Keep a track belt from walking off the inboard side of its toothed wheel, on a duct robot that skids as it turns and pushes the belt sideways with up to 50 N. The wheel is 90.2 mm in diameter; in its inboard face it has a recess 76.4 in diameter and 1.5 deep round a 74 mm hollow, and four M2.5 threads 7.5 deep at radius 41, 90° apart. The belt's carcass ends 1.7 above the wheel's surface, and the floor lies 50.8 from the axis. A fixed plate stands 4 mm from the wheel's face; its collar, 72.4 across, comes within 2 mm of that face, and a fixed case of 70 mm diameter passes through the hollow. The place is dusty. 120 are needed each year.

Only 4 mm is free between the turning wheel and the fixed plate, so the ring is 3.2 thick and runs 0.8 clear. A cap head would stand out 2.5 and scrape; countersunk M2.5 screws lie flush.

It is turned from 6061 tube, which wastes little for a ring of 74 bore and 95.2 outside. A spigot of 76.3, 1.3 high, centres it in the wheel's recess, so the screws only clamp. The bore leaves 0.8 mm round the plate's collar.

The rim stands 2.5 above the wheel's surface. That covers the belt's 1.7 carcass with 0.8 to spare and stays 3.2 off the floor. Over those last 2.5 mm the face falls back by 0.5, so that the belt's edge is led in and not shaved. The outer corner has a 1.2 chamfer.

The part in CadQuery (millimetres):

```python
"""Inner flange."""

import math
import cadquery as cq

CLEAR = {2.5: 2.9, 3: 3.4, 4: 4.5}
SUNK_HEAD = 2.24  # ISO 10642 head, in screw diameters
SLIP = 0.05
LEAD_IN = 0.4
BELT_PITCH = 9.525
BELT_CORD = 0.38
WHEEL_TEETH = 30
WHEEL_PITCH_R = WHEEL_TEETH * BELT_PITCH / (2 * math.pi)
WHEEL_R = WHEEL_PITCH_R - BELT_CORD
FLANGE_FLARE = 0.5
WHEEL_HOLLOW_R = 37
FLANGE_SEAT_R = 38.2
FLANGE_SEAT_H = 1.5
FLANGE_R = 47.6
INNER_FLANGE_T = 3.2
RIM_SCREW_R = 41
RIM_SCREW_ANGLE = 51


def polar(radius, degrees):
    return radius * math.cos(math.radians(degrees)), radius * math.sin(math.radians(degrees))


def ring_of(radius, count, start):
    return [polar(radius, start + 360 * k / count) for k in range(count)]


def broken(corners):
    """The outline through corners (r, z); a third figure chamfers that corner."""
    points = []
    for k, (r, z, *edge) in enumerate(corners):
        for other in (corners[k - 1], corners[(k + 1) % len(corners)]) if edge else ():
            share = edge[0] / math.hypot(other[0] - r, other[1] - z)
            points.append((r + (other[0] - r) * share, z + (other[1] - z) * share))
        points += [] if edge else [(r, z)]
    return points


RIM_SCREWS = ring_of(RIM_SCREW_R, 4, RIM_SCREW_ANGLE)
INNER_FLANGE_PROFILE = [(WHEEL_HOLLOW_R, 0, LEAD_IN), (FLANGE_R, 0, 1.2), (FLANGE_R, INNER_FLANGE_T - FLANGE_FLARE), (WHEEL_R, INNER_FLANGE_T), (FLANGE_SEAT_R - SLIP, INNER_FLANGE_T),
                        (FLANGE_SEAT_R - SLIP, INNER_FLANGE_T + FLANGE_SEAT_H - 0.2, 0.3), (WHEEL_HOLLOW_R, INNER_FLANGE_T + FLANGE_SEAT_H - 0.2)]

flange = (
    cq.Workplane("XZ")
    .polyline(broken(INNER_FLANGE_PROFILE))
    .close()
    .revolve(360, (0, 0, 0), (0, 1, 0))
    # the YX plane looks down, so its local axes are (y, x)
    .copyWorkplane(cq.Workplane("YX"))
    .pushPoints([(y, x) for x, y in RIM_SCREWS])
    .cskHole(CLEAR[2.5], SUNK_HEAD * 2.5, 90)
)

result = flange
```
